Grease may seep from a robot's wrist, and none may fall on the fertiliser sacks that hang below. The catcher turns with the hand and is fixed under the hand's 240 mm flange, whose underside is the datum. Six M5 threads, open through to the flange's top, wait there on a 216 mm circle, and the heads of six M10 screws, 16 mm across, stand on a 160 mm circle and must stay reachable. Below the flange the hand's body is 140 mm in diameter. The wrist's underside is 80 mm above the datum and reaches 118 mm from the axis to the front and sides. Behind, its neck runs back toward the forearm, to corners 233 mm from the axis, and the forearm's end hangs down to 53 mm above the datum. In work the hand speeds up sideways at about 7 m/s². Mass counts against the payload. 300 a year.

A drop that falls 80 mm takes 0.13 s, and at 7 m/s² the tray moves some 57 mm in that time. Starting 118 mm out, the drop can land 175 mm from the axis. A floor of 430 mm diameter would catch that, and a wall 38 mm high keeps the grease in when the hand brakes. The wall still ends 42 mm below the wrist.

Behind, that floor would be too small, even with its wall leaning out to 450 mm. A drop from the neck's rear corners can land 290 mm from the axis, 65 mm beyond such a rim, and fall on a sack. So the floor is 590 mm across and the wall's top 610 mm inside. That adds some 1.2 kg, which makes 2.6 kg in all, and the wall still passes 15 mm under the forearm's end.

The shape is round, so it is spun from a disc over a simple former, which 300 a year can pay for. Soft 1050 aluminium spins well and is light; 3 mm keeps the wide rim stiff. The wall leans out to 610 mm inside, with a 12 mm corner that wipes clean.

The 184 mm hole clears the M10 heads by 4 mm, so the hand can be unscrewed with the tray in place. The flange covers the hole's edge, but two dry faces don't hold thin grease back. A bead of sealant goes between them, outside the ring of M5 screws, and the screws' threads are set in sealant too.

The model, in CadQuery:

```python
"""Drip tray."""

import math
import cadquery as cq


def polar(radius, angle):
    return radius * math.cos(math.radians(angle)), radius * math.sin(math.radians(angle))


def ring(count, circle, start=0):
    return [polar(circle / 2, start + 360 * k / count) for k in range(count)]


CLEAR = {3: 3.4, 4: 4.5, 5: 5.5, 6: 6.6, 8: 9, 10: 11, 12: 13.5, 16: 17.5, 20: 22}
TRAY_SCREWS = ring(6, 216)
TRAY_D = 610
TRAY_FLOOR = 590
TRAY_HOLE = 184
TRAY_HEIGHT = 38
TRAY_SHEET = 3
TRAY_CORNER = 12

TRAY_WALL = [(TRAY_HOLE / 2, 0), (TRAY_FLOOR / 2, 0), (TRAY_D / 2, TRAY_HEIGHT)]

# The sheet lies below the floor and outside the leaning wall
lean = math.atan2((TRAY_D - TRAY_FLOOR) / 2, TRAY_HEIGHT)
outside = [
    (TRAY_D / 2 + TRAY_SHEET * math.cos(lean), TRAY_HEIGHT - TRAY_SHEET * math.sin(lean)),
    (TRAY_FLOOR / 2 + TRAY_SHEET * math.tan(math.pi / 4 - lean / 2), -TRAY_SHEET),
    (TRAY_HOLE / 2, -TRAY_SHEET),
]

# keeps the wrist's grease off the sacks
tray = (
    cq.Workplane("XZ")
    .polyline(TRAY_WALL + outside)
    .close()
    .revolve(360, (0, 0, 0), (0, 1, 0))
)

# The bend, inside and then outside
tray = tray.edges(cq.selectors.RadiusNthSelector(1)).fillet(TRAY_CORNER)
tray = tray.faces("<Z").edges(cq.selectors.RadiusNthSelector(1)).fillet(TRAY_CORNER + TRAY_SHEET)

tray = tray.cut(
    cq.Workplane("XY")
    .pushPoints(TRAY_SCREWS)
    .circle(CLEAR[5] / 2)
    .extrude(-TRAY_SHEET)
)

result = tray
```
